When a monitor trolley is moved, its 20 mm thick lead is hung up behind the column. Design what it hangs on.

The column's back is flat and 118 mm wide. Datum: the line through two M5 threads there, 15 mm either side of the centre, 1,087 mm above the floor, in a wall 7 mm thick. The lead makes three passes over your part, side by side behind the column. Its plug, 46 × 28 × 28 mm, lies next to them. The loops hang down about 650 mm.

Lead and plug weigh about 4 kg. If a loop snags, expect 200 N at the worst point. The lead must not slide off over a sill, and nothing may cut its jacket. 120 a year, all used on hospital floors.

Three passes of lead and the plug need about 91 mm side by side. I bend a channel from S235 with 112 mm between its legs: one leg lies against the column, and the other keeps the lead from sliding off. Both are 56 mm high, well over one lead's thickness. But the channel is open at its sides, and the bend alone doesn't hold the plug: half of the last loop, about 0.5 kg, hangs from it and would draw it off. So I add a bought hook-and-loop strap with an eye, 10 mm wide and 250 long. Once the hook is screwed on, the strap is threaded through the outer leg's two holes and its own eye, so that it stays there when open. Its free end closes round the lead just behind the plug, which is 28 mm thick and can't follow the 20 mm lead through.

The snag sets the sheet. 200 N at the outer leg, 112 mm from the inner one, bends the floor of the channel. At 50 mm wide and 4.76 thick it has 189 mm³, so the stress is 119 MPa, half of yield.

The screw holes are 42 mm above the underside. The bend's outside radius is 9.5 mm, so the leg braces against the column 32.5 mm below them. The same pull, 117 mm from the column, puts about 360 N on each M5 screw, which is still little for it.

The outer leg would block the key, so it has two 12 mm holes in line, wide enough for the screw heads as well. After laser cutting and bending I tumble the hook to round its edges for the jacket, and powder coat it.

CAD program (build123d, mm):

```python
"""Cable hook. The origin is in the middle of its underside, 42 mm below the line through the column's threads and
61 mm behind the column's back. Z points up, and the column is on the -Y side."""

import math
from dataclasses import dataclass
from build123d import *

PLUS_Y = (0, 1, 0)
MINUS_Y = (0, -1, 0)
PITCH = {2: 0.4, 2.5: 0.45, 3: 0.5, 4: 0.7, 5: 0.8, 6: 1, 8: 1.25, 10: 1.5, 12: 1.75, 16: 2}
CLEARANCE = {2: 2.4, 2.5: 2.9, 3: 3.4, 4: 4.5, 5: 5.5, 6: 6.6, 8: 9, 10: 11}
CAP_HEAD = {2: 3.8, 2.5: 4.5, 3: 5.5, 4: 7, 5: 8.5, 6: 10, 8: 13, 10: 16}  # ISO 4762
DRILL_POINT = 0.3  # 118 degrees, times the diameter


@dataclass(frozen=True)
class Bore:
    """A hole from its mouth. A tapped one has its thread's size as d and its thread's length as tap."""

    at: tuple
    along: tuple
    d: float
    depth: float
    tap: float = 0
    blind: bool = False
    counterbore: tuple = ()
    countersink: float = 0
    reamed: bool = False

    pitch = property(lambda bore: PITCH[bore.d])

    @property
    def drill(self):
        return round(self.d - PITCH[self.d] + 0.001, 2 if self.d < 3 else 1) if self.tap else self.d

    @property
    def first_drill(self):
        return round(self.d - 0.2, 1) if self.reamed else round(self.drill, 2)

    def cutter(self):
        r, end = self.d / 2, self.depth + (0 if self.blind else 0.01)
        steps = [(r, -0.01)]
        if self.counterbore:
            wide, deep = self.counterbore
            steps = [(wide / 2, -0.01), (wide / 2, deep), (r, deep)]
            if self.countersink:
                head = self.countersink / 2
                steps[1:] = [(wide / 2, deep - DRILL_POINT * (wide - 2 * head)), (head, deep), (r, deep + head - r)]
        elif self.countersink:
            steps = [(self.countersink / 2 + 0.01, -0.01), (r, self.countersink / 2 - r)]
        if self.blind and self.tap:
            steps += [(r, self.tap), (self.drill / 2, self.tap)]
            r = self.drill / 2
        tip = end + DRILL_POINT * self.drill * self.blind
        return facing(self.at, self.along) * spun([(0, -0.01), *steps, (r, end), (0, tip)])


def clear(at, along, size, depth, sunk=0):
    """A clearance hole, counterbored for a cap screw if sunk is given."""
    return Bore(at, along, CLEARANCE[size], depth, counterbore=(CAP_HEAD[size] + 0.5, sunk) if sunk else ())


def drill(bores):
    add([bore.cutter() for bore in bores], mode=Mode.SUBTRACT)


def facing(at, way):
    """A place whose z axis points that way."""
    return Plane(origin=at, z_dir=way).location


def spun(profile):
    """The solid of a closed (r, z) profile about Z."""
    return Solid.revolve(Face(Wire.make_polygon([(r, 0, z) for r, z in profile])), 360, Axis.Z)


def outline(corners, inset=0, shrink=0):
    """An anticlockwise polygon of (x, y, radius) corners. Its sides move in by inset (one for all, or one for the
    side after each corner), and its radii follow by shrink."""
    count = len(corners)
    insets = inset if isinstance(inset, list) else [inset] * count
    points = [Vector(*c[:2]) for c in corners]
    ways = [(points[(k + 1) % count] - points[k]).normalized() for k in range(count)]
    turns = []
    for k, (p, corner) in enumerate(zip(points, corners)):
        a, b = ways[k - 1], ways[k]
        sine = a.cross(b).Z
        p = p + (b * insets[k - 1] - a * insets[k]) / sine
        half = abs(math.atan2(sine, a.dot(b))) / 2
        radius = max(corner[2] - math.copysign(1, sine) * shrink, 0.5) if corner[2] else 0
        leg, bulge = radius * math.tan(half), radius / math.cos(half) - radius
        turns.append((p - a * leg, p + (b - a).normalized() * bulge, p + b * leg))
    edges = []
    for arc, following, corner in zip(turns, turns[1:] + turns, corners):
        edges += [Edge.make_three_point_arc(*arc)] if corner[2] else []
        edges.append(Edge.make_line(arc[2], following[0]))
    return Wire(edges)


def prism(corners, z0, z1, inset=0):
    return Solid.extrude(Pos(0, 0, z0) * Face(outline(corners, inset, inset)), (0, 0, z1 - z0))


def both_sides(half):
    """An outline from its right half, listed from the bottom up."""
    return [*half, *[(-x, y, r) for x, y, r in half[::-1] if x]]


BACK_SCREWS = (-15, 15)
HOOK_SCREW_Z = 42
DRIVER_HOLE = 12  # the plug's strap, 10 wide, is threaded through both of these after the screws are in


def channel_section(width, height, thickness):
    """A bent channel that stands on its back."""
    t, x = thickness, width / 2
    return both_sides([(x, 0, 2 * t), (x, height, 0), (x - t, height, 0), (x - t, t, t)])


CABLE_HOOK, CABLE_HOOK_T = (122, 50, 56), 4.76  # behind the column

reach, width, height = CABLE_HOOK
with BuildPart() as hook:
    add(Plane.YZ * prism(channel_section(reach, height, CABLE_HOOK_T), -width / 2, width / 2))
    drill(clear((x, -reach / 2, HOOK_SCREW_Z), PLUS_Y, 5, CABLE_HOOK_T) for x in BACK_SCREWS)
    drill(Bore((x, reach / 2, HOOK_SCREW_Z), MINUS_Y, DRIVER_HOLE, CABLE_HOOK_T) for x in BACK_SCREWS)

result = hook.part
```
